This part plugs one fibre of an LC duplex connector into its port and guides a sprung ferrule holder; 800,000 a year, −10 to +60 °C, 400 matings. Measured back from its nose and up from the axis, the port requires a 4.47 mm square frame 12.1 long, a 3.1 bore 3.4 deep, and a latch face at 8.6, 4.3 wide, its top 5.05 up. The holder's cone, at 30° to the axis, grows from 1.8 diameter at 3.15 into a 2.5 hexagon ending at 5.1, and retreats 1 mm against a 2.8 spring; a rear cap's 3.0 spigot reaches forward to 8.6, its side barbs 1.6 wide, 1.8 from the axis and pulling rearward with 41 N at 9.3; and a release bar's edge, 5.5 up, moves from 12.4 to 15.4 and must lower the latch face by 0.9.

The latch must bend at every mating, so I mould the housing in PPSU, a tough plastic. A root 0.65 mm thick and 3.3 wide does the bending; the beam behind it is stiffer. The release bar has 3 mm of travel, so the tip carries a ramp that starts at 45° and steepens toward its top, which keeps it near 45° to the bar as the latch turns. About 2.8 mm of sink, 12 mm behind the root, is 13.5°, and the latch face 5.1 mm behind the root drops 5.1 × sin 13.5° = 1.2 mm as a rigid lever. Bending takes some of that, so the 0.9 mm needs a test.

Inside, a conical seat stops the holder and a hexagonal socket keeps it from turning. The rear bore widens backward for draft. Side windows take the barbs, on faces that lean 12° so that a pull draws them in deeper. The mould opens sideways, which frees windows and latch gap, and two core pins meet at the seat. The gate sits in a groove 2 mm wide and 0.15 mm deep, so its scar cannot rub in the port. The groove runs across the underside and out through both sides, because a dimple closed all round would catch both mould halves by its 0.15 mm depth as they open.

The part in CadQuery (millimetres):

```python
"""Plug housing."""

from math import atan2, cos, radians, tan
import cadquery as cq

FRAME, FRAME_R, FRAME_X = 4.47, 0.4, -12.1
NOSE_D, NOSE_X = 3.1, -3.4
CATCH_X, SHOULDER_Z, ROOT_Z = -8.6, 5.05, 3.4
SHOULDER_W, ROOT_W, BEAM_W = 4.3, 3.3, 2.3
HOLDER_X = -3.15
ROOT_X = -1.1
SLIT_X = -2.1
ROOT_T = 0.65
HINGE_X = -3.5
HEEL = (-4, 2.45)
RAMP_FOOT, RAMP_TOP, RAMP_ANGLE, KNEE, LATCH_END = (-12.4, 5.5), (-14.7, 8.55), 45, (-13.1, 4.55), -15.2
TIP_W = 1.6
WINDOW_X, WINDOW_L, WINDOW_H = -8.9, 1, 1.7
GATE_X, GATE_W, GATE_DEPTH = -7, 2, 0.15  # a groove, which keeps the gate's scar off the port's floor
HEX, CONE_D, CONE_ANGLE, THROAT_D, FLANGE_X = 2.5, 1.8, 30, 2.2, -5.1
BORE_D = 2.95
BORE_X = FLANGE_X + 0.05
HOOK_ANGLE = 12
FIT = 0.05
DRAFT = 0.6


def turned(points):
    """Revolves an outline of (x, diameter) about the X axis."""
    return cq.Workplane("XY").polyline([(x, d / 2) for x, d in points]).close().revolve(360, (0, 0, 0), (1, 0, 0))


def cone_x(d):
    """Where the holder's cone, and so its seat, has the diameter d."""
    return HOLDER_X - (d - CONE_D) / 2 / tan(radians(CONE_ANGLE))


def taper(length, angle=DRAFT):
    """What a width or diameter gains by draft over a length."""
    return 2 * abs(length) * tan(radians(angle))


def bore_d(x):
    """The housing's rear bore, which takes the spring and the rear cap's spigot."""
    return BORE_D + taper(x - BORE_X)


def catch_x(y):
    """The catch face of window and barb. It leans back toward the outside, so that a pull draws the barb in deeper."""
    return WINDOW_X - WINDOW_L / 2 + (FRAME / 2 - y) * tan(radians(HOOK_ANGLE))


def ramp_middle():
    """The middle of the release ramp's arc, which leaves its foot at RAMP_ANGLE."""
    dx, dz = RAMP_TOP[0] - RAMP_FOOT[0], RAMP_TOP[1] - RAMP_FOOT[1]
    bulge = tan((radians(180 - RAMP_ANGLE) - atan2(dz, dx)) / 2) / 2
    return RAMP_FOOT[0] + dx / 2 - bulge * dz, RAMP_FOOT[1] + dz / 2 + bulge * dx


top, under, window = FRAME / 2, ROOT_Z - ROOT_T, WINDOW_X + WINDOW_L / 2
ramp = [(-6.3, 4.1), (-7.7, SHOULDER_Z), (CATCH_X, SHOULDER_Z)]

frame = (
    cq.Workplane("YZ")
    .rect(FRAME, FRAME)
    .extrude(FRAME_X)
    .edges("|X")
    .fillet(FRAME_R)
    .faces(">X")
    .edges()
    .fillet(0.3)
)

# Latch: a thin, wide root that bends, a stiff beam, and a hollow release ramp that keeps its slope to the release bar as it sinks
side = (
    cq.Workplane("XZ")
    .moveTo(HINGE_X, ROOT_Z)
    .lineTo(ROOT_X - 0.25, ROOT_Z)
    .tangentArcPoint((ROOT_X, ROOT_Z - 0.25), relative=False)
    .lineTo(ROOT_X, top)
    .lineTo(SLIT_X, top)
    .threePointArc((SLIT_X + (under - top) / 2, (top + under) / 2), (SLIT_X, under))
    .lineTo(HINGE_X, under)
    .lineTo(*HEEL)
    .lineTo(*KNEE)
    .lineTo(LATCH_END, 6.9)
    .lineTo(LATCH_END + 0.2, 8.35)
    .lineTo(*RAMP_TOP)
    .threePointArc(ramp_middle(), RAMP_FOOT)
    .lineTo(*ramp[2])
    .lineTo(*ramp[1])
    .lineTo(*ramp[0])
    .close()
    .extrude(ROOT_W, both=True)
)
half = [(0, ROOT_W / 2), (CATCH_X, ROOT_W / 2), (CATCH_X, BEAM_W / 2), (KNEE[0], BEAM_W / 2), (LATCH_END, TIP_W / 2)]
plan = cq.Workplane("XY").polyline(half + [(x, -y) for x, y in half[::-1]]).close().extrude(RAMP_TOP[1] + 1)
latch = side.intersect(plan)
shoulder = cq.Workplane("XZ").polyline(ramp + [(CATCH_X, 4.4)]).close().extrude(SHOULDER_W / 2, both=True)
plug = frame.union(latch).union(shoulder)

# Nose bore, conical seat, hexagon and rear bore
nose = turned([(0, 0), (0, NOSE_D + 0.04), (NOSE_X, NOSE_D - 0.04), (NOSE_X, THROAT_D), (cone_x(THROAT_D), THROAT_D),
               (cone_x(HEX), HEX), (cone_x(HEX), 0)])
seat = cq.Workplane("YZ", origin=(cone_x(HEX), 0, 0))
hexagon = (
    seat.polygon(6, (HEX + 2 * FIT) / cos(radians(30)))
    .extrude(BORE_X - cone_x(HEX))
    .intersect(cq.Workplane("YZ", origin=(cone_x(HEX), 0, 0)).circle(BORE_D / 2).extrude(BORE_X - cone_x(HEX)))
)
rear = turned([(BORE_X, 0), (BORE_X, BORE_D), (FRAME_X, bore_d(FRAME_X)), (FRAME_X, 0)])
plug = plug.cut(nose).cut(hexagon).cut(rear)

# Windows for the rear cap's barbs, and the gate's groove, which runs out through both sides to free the mould halves
opening = (
    cq.Workplane("XY")
    .polyline([(window, 1), (window, top), (catch_x(top), top), (catch_x(1), 1)])
    .close()
    .extrude(WINDOW_H / 2, both=True)
)
groove = (
    cq.Workplane("XZ")
    .polyline([(GATE_X - GATE_W / 2 - 2 * GATE_DEPTH, -top - GATE_DEPTH), (GATE_X - GATE_W / 2 + 2 * GATE_DEPTH, GATE_DEPTH - top),
               (GATE_X + GATE_W / 2 - 2 * GATE_DEPTH, GATE_DEPTH - top), (GATE_X + GATE_W / 2 + 2 * GATE_DEPTH, -top - GATE_DEPTH)])
    .close()
    .extrude(FRAME, both=True)
)
plug = plug.cut(opening).cut(opening.mirror("XZ")).cut(groove)

result = plug
```
